- A white panel that decorates the outer side of a toy robot's navy boot. No screw may show.
- Datum: the boot's flat side; y back from the leg's middle, z from the floor.
- The flat runs from y −42 to 40 and z 6 to 56.5, with rounded corners.
- Two sockets, 4.5 mm across and 4 mm deep, lie at (y, z) −22, 47 and 30, 35. Their floors are 1.6 mm thick with 2.2 mm holes, for 2 x 6 mm tapping screws driven from inside the boot.
- It may stand out by 5 mm.
- It meets furniture and feet, and a child may pull at it with 90 N.
- The design calls for a track round three wheels, with bars above, to be visible without print.
- 100,000 a year.

White on navy needs a separate piece; moulding it in white ABS saves painting a boot with masks.

The panel is 80 x 45.5 mm and stands 2.8 mm out. It is a shallow tray: a 1.8 mm face on a 1.6 mm rim that rests on the boot. The outer edge is rounded to 1.2 mm, so that feet and furniture glance off.

Two bosses, 4.2 mm across at the tip, reach 4 mm into the sockets and place the panel with 0.15 mm a side. The screws pass the 1.6 mm floor and have 4.4 mm left in the boss. Of a 90 N pull midway between them each bears 45 N; over some 2.8 mm of full thread that shears the plastic at 45 / (π x 2 x 2.8) = 2.6 MPa. A pull at the lower edge pries, and can load one screw about four times as hard; that is to be tested.

Track, wheels and bars are grooves 0.4 mm deep with sloping sides. They leave the mould straight and keep 1.4 mm of face beneath them.

The model, in CadQuery:

```python
"""Left boot panel. The boot's flat side is at x = 21, and x grows outward; y and z are the brief's."""

import math
import cadquery as cq

THIN_WALL = 1.6
DRAFT = 1.0
RIB_DRAFT = 0.6
PIN_DRAFT = 0.55
SMALL = dict(d=2.0, pilot=1.6, clear=2.2, boss=4.2, well=4.3)
BOOT_HALF = 21
PANEL = (-41, 39, 8, 57)  # front, back, bottom, top; this panel's own top is WHITE_PANEL_TOP
WHITE_PANEL_TOP = 53.5
PANEL_THICK = 2.8
PANEL_CORNER = 6
PANEL_SCREWS = [(-22, 47), (30, 35)]
PANEL_SEAT = 17
GROOVE_DRAFT = 20


def tan(degrees):
    return math.tan(math.radians(degrees))


def rect(u0, u1, v0, v1, r, by=0):
    """A rounded rectangle, with every side moved inward."""
    return (
        cq.Sketch()
        .push([((u0 + u1) / 2, (v0 + v1) / 2)])
        .rect(u1 - u0 - 2 * by, v1 - v0 - 2 * by)
        .reset()
        .vertices()
        .fillet(r - by)
    )


def disc(r, u, v):
    return cq.Sketch().push([(u, v)]).circle(r)


def prism(sketch, start, end, lean):
    """A sketch extruded along x from start to end, narrowing by the draft angle."""
    return cq.Workplane("YZ", origin=(start, 0, 0)).placeSketch(sketch).extrude(end - start, taper=lean)


def turned(section, at):
    """A section of (radius, place along x) revolved about the x direction through the point at."""
    return (
        cq.Workplane("XY", origin=(0, *at))
        .polyline([(x, r) for r, x in section])
        .close()
        .revolve(360, (0, 0, 0), (1, 0, 0))
    )


def peg(at, start, end, d, lean=0):
    """A round boss, d across at start, narrowing by the draft angle."""
    return turned([(0, start), (d / 2, start), (d / 2 - (end - start) * tan(lean), end), (0, end)], at)


def pilot(at, mouth, floor, screw):
    """The hole that a tapping screw cuts its thread in, with a lead-in."""
    r = screw["pilot"] / 2
    return turned(
        [
            (0, mouth - 1),
            (r + 0.25, mouth - 1),
            (r + 0.25, mouth),
            (r, mouth + 0.3),
            (r - (floor - mouth) * tan(PIN_DRAFT), floor),
            (0, floor),
        ],
        at,
    )


def panel_outline(by=0):
    return rect(PANEL[0], PANEL[1], PANEL[2], WHITE_PANEL_TOP, PANEL_CORNER, by)


def track_pattern(floor, mouth):
    """Grooves for a track round three wheels, under a row of bars."""
    lean = (mouth - floor) * tan(GROOVE_DRAFT)  # each groove wall's shift between mouth and floor

    def track(by):
        return rect(PANEL[0] + 4.5, PANEL[1] - 4.5, PANEL[2] + 2.2, 39.5, 5.5, by)

    def ring(outer, inner):
        return prism(outer, floor, mouth, -GROOVE_DRAFT).cut(prism(inner, floor, mouth, GROOVE_DRAFT))

    grooves = [ring(track(lean), track(2.2 - lean))]
    for y, z, r in ((-24, 25, 8), (-4.5, 28, 6), (22.5, 23, 7)):
        grooves.append(ring(disc(r - lean, y, z), disc(r - 2 + lean, y, z)))
    for y0, y1, z in ((-16, -4, 44), (0, 24, 44)):
        grooves.append(prism(rect(y0, y1, z - 1, z + 1, 0.9, lean), floor, mouth, -GROOVE_DRAFT))
    return grooves


def make_left_boot_panel():
    top = BOOT_HALF + PANEL_THICK
    piece = prism(panel_outline(), BOOT_HALF, top, DRAFT).faces(">X").edges().fillet(1.2)
    piece = piece.cut(prism(panel_outline(THIN_WALL), BOOT_HALF, top - 1.8, DRAFT))
    for at in PANEL_SCREWS:
        piece = piece.union(peg(at, PANEL_SEAT, top - 1, SMALL["boss"], -RIB_DRAFT))
    for groove in track_pattern(top - 0.4, top + 0.1):
        piece = piece.cut(groove)
    for at in PANEL_SCREWS:
        piece = piece.cut(pilot(at, PANEL_SEAT, top - 1.6, SMALL))
    return piece


result = make_left_boot_panel()
```
